Inside a toy's battery box a lithium pouch cell of 9.2 g must not rattle in flight or in a fall of 1 m. The cell is 18 mm wide and has its full thickness over 27 mm of its length; between it and the flat cover lies a gap of 1.0 mm. The middle of the cell swells into that gap as it ages and must not be pressed, while the two ends hardly swell. One piece is wanted for each end, 400,000 a year, and it has to be placed before the cover goes on.

A soft pad on each end holds the cell down and leaves its middle free to swell. The foam is 1.5 mm thick and is squeezed to the 1.0 mm gap, a third of its height, so it still presses when the gap varies by a tenth or two.

Each pad is 14 mm across the cell and only 4 mm along it, which leaves 2 mm free at each side of the 18 mm width and most of the length open. Both ends use the same piece, so they can't be mixed up. It is cut from sheet on a steel-rule die, with 1 mm corner radii, and stuck to the cell.

CAD program (build123d, mm):

```python
"""Cell pad."""

from build123d import *

PAD_SIZE = (14, 4, 1.5)
PAD_CORNER = 1

with BuildPart() as pad:
    with BuildSketch():
        RectangleRounded(*PAD_SIZE[:2], PAD_CORNER)
    extrude(amount=PAD_SIZE[2])

result = pad.part
```
